- Floor of a spraying drone's closed electronics box. It ties together arms, landing gear and tank.
- Datum: plate centre, y rearward, mm. Arms lie on the diagonals.
- Arm blocks, 48 wide, reach radius 260; M4 screws at radii 230 and 254, 18.5 each side of the diagonal.
- Leg sockets, M5: (±158.5, ±47.5), (±158.5, ±84.5).
- Tank dampers, 11 diameter: (±92, −122), (±92, 104). The tank's top lies 10 below the plate, from y = −170 to 142.
- Pillars, M3: (±80, ±53), (±52, ±168).
- Press-in M3 nuts, 4.28 shank for a 4.2 hole: (±54, ±49), (±174, 0), (−105, −187).
- Walls 2 thick, centred on x = ±180 (to y = ±145) and y = ±216 (to x = ±55), with slants from (±55, ±216) to (±145, ±180); tabs 16 × 2.8 at their quarter points.
- Grommets: 16 at (−165, −112), 10 at (148, 26).
- A barometer inside needs outside pressure; water must drain.
- Each arm pulls outward with 1.3 kN; a landing leg pushes up with 905 N.
- Spray from below. 100 a year.

In flight the plate is a flat skin loaded mostly in its own plane, so I rout it from 3 mm phenolic laminate, which doesn't corrode in spray. Four M4 screws share each arm's 1.3 kN: 325 N on 4 × 3 mm is 27 MPa of bearing pressure. A leg's 905 N bends the plate close to a side wall; that needs a drop test.

The outline runs out to an ear under each arm block, with 12 mm corner radii. The wall slots are 2.4 mm wide, which leaves 0.2 mm on each side of a wall for sealant. They have round ends, as the cutter leaves them. The 2.8 mm tabs stop just short of the outer face.

I cut no windows to save mass, because the floor has to keep spray out. The only open hole is 5.5 mm, at (0, −85). It lies just above the tank, which shields it while it vents and drains the box.

The model, in CadQuery:

```python
"""Bottom plate. Its underside is z = 0, and z points up into the box."""

import math
import cadquery as cq

ARM_Z = 368
ARM_ANGLES = (225, 315, 45, 135)  # front left, front right, rear right, rear left, as seen from the front
CLEAR = {2.5: 2.9, 3: 3.4, 4: 4.5, 5: 5.5}
PLATE_T = 3
BOX_H = 50
FLOOR_Z = ARM_Z - BOX_H / 2
BELLY_Z = FLOOR_Z - PLATE_T
PLATE_CORNERS = ((60, 225), (148, 187), (168, 205), (205, 168), (187, 148))  # one quarter
NOSE_W, NOSE_Y, SIDE_X, SIDE_Y = 55, 216, 180, 145  # centre line of the walls
TAB_W = 16
SLOT_W = 2.4
SPACERS = [(sx * x, sy * y) for x, y in ((80, 53), (52, 168)) for sx in (1, -1) for sy in (1, -1)]
BREATHER_AT, BREATHER_D = (0, -85), 5.5  # vents the box for the barometer and drains it; the tank shields it from spray
BOARD_HOLES = [(x, y) for x in (-54, 54) for y in (-49, 49)]
GROMMET_AT = (-165, -112)
GROMMET_D = 16
LEVEL_AT = (148, 26)
LEVEL_D = 10
CLAMP_X = 224
SOCKET_X = 248
CLAMP_T = 12
CLAMP_SCREW_Y = 18.5
SKID_X = 275
LEG_Y = 66
LEG_LEAN = 20
CUSHION_D = 40
SKID_Z = CUSHION_D / 2
LEG_SPAN = (BELLY_Z - SKID_Z) / math.cos(math.radians(LEG_LEAN))
FOOT_SCREW_Y = 18.5
TANK_HANGERS = [(x, y) for x in (-92, 92) for y in (-122, 104)]
DAMPER_HOLE = 11
HOSE_TEES = ((-105, -176, 270), (-163, 0, 180), (163, 0, 0))  # x, y, direction of the ear
TEE_EAR = 11


def polar(r, angle):
    return r * math.cos(math.radians(angle)), r * math.sin(math.radians(angle))


def on_arms(r, side):
    """Plan places to each side of all four arms."""
    return [(polar(r, a)[0] + polar(s, a + 90)[0], polar(r, a)[1] + polar(s, a + 90)[1]) for a in ARM_ANGLES for s in (-side, side)]


def both_sides(half):
    return [*half, *((-x, y) for x, y in reversed(half))]


PLATE_OUTLINE = both_sides([*((x, -y) for x, y in PLATE_CORNERS), *reversed(PLATE_CORNERS)])
CLAMP_SCREWS = on_arms(CLAMP_X + CLAMP_T / 2, CLAMP_SCREW_Y) + on_arms(SOCKET_X + CLAMP_T / 2, CLAMP_SCREW_Y)
FOOT_X = SKID_X - LEG_SPAN * math.sin(math.radians(LEG_LEAN))
FOOT_SCREWS = [(sx * FOOT_X, sy * LEG_Y + s * FOOT_SCREW_Y) for sx in (1, -1) for sy in (-1, 1) for s in (-1, 1)]
TEE_SCREWS = [(x + polar(TEE_EAR, a)[0], y + polar(TEE_EAR, a)[1]) for x, y, a in HOSE_TEES]
SLANT_L, SLANT = math.hypot(SIDE_Y - NOSE_W, NOSE_Y - SIDE_X), math.degrees(math.atan2(NOSE_Y - SIDE_X, SIDE_Y - NOSE_W))
SLANT_WALLS = [(sx * (NOSE_W + SIDE_Y) / 2, sy * (NOSE_Y + SIDE_X) / 2, -sx * sy * SLANT, SLANT_L) for sx in (1, -1) for sy in (-1, 1)]
END_WALLS = [(0, s * NOSE_Y, 0, 2 * NOSE_W) for s in (-1, 1)]
SIDE_WALLS = [(s * SIDE_X, 0, 90, 2 * SIDE_Y) for s in (1, -1)]  # x, y, direction, length
TAB_SLOTS = [(x + polar(s * length / 4, a)[0], y + polar(s * length / 4, a)[1], a) for x, y, a, length in SLANT_WALLS + END_WALLS + SIDE_WALLS for s in (-1, 1)]
BROACH_D = 4.2


def plate_blank():
    return (
        cq.Sketch()
        .polygon([*PLATE_OUTLINE, PLATE_OUTLINE[0]])
        .vertices()
        .fillet(12)
        .reset()
        .push([cq.Location(cq.Vector(x, y, 0), cq.Vector(0, 0, 1), a) for x, y, a in TAB_SLOTS])
        .slot(TAB_W, SLOT_W, mode="s")
        .reset()
    )


result = (
    cq.Workplane("XY")
    .placeSketch(plate_blank())
    .extrude(PLATE_T)
    .pushPoints(CLAMP_SCREWS).circle(CLEAR[4] / 2).cutBlind(PLATE_T)
    .pushPoints(FOOT_SCREWS).circle(CLEAR[5] / 2).cutBlind(PLATE_T)
    .pushPoints(TANK_HANGERS).circle(DAMPER_HOLE / 2).cutBlind(PLATE_T)
    .pushPoints(SPACERS).circle(CLEAR[3] / 2).cutBlind(PLATE_T)
    .pushPoints(BOARD_HOLES + TEE_SCREWS).circle(BROACH_D / 2).cutBlind(PLATE_T)
    .pushPoints([GROMMET_AT]).circle(GROMMET_D / 2).cutBlind(PLATE_T)
    .pushPoints([LEVEL_AT]).circle(LEVEL_D / 2).cutBlind(PLATE_T)
    .pushPoints([BREATHER_AT]).circle(BREATHER_D / 2).cutBlind(PLATE_T)
)
```
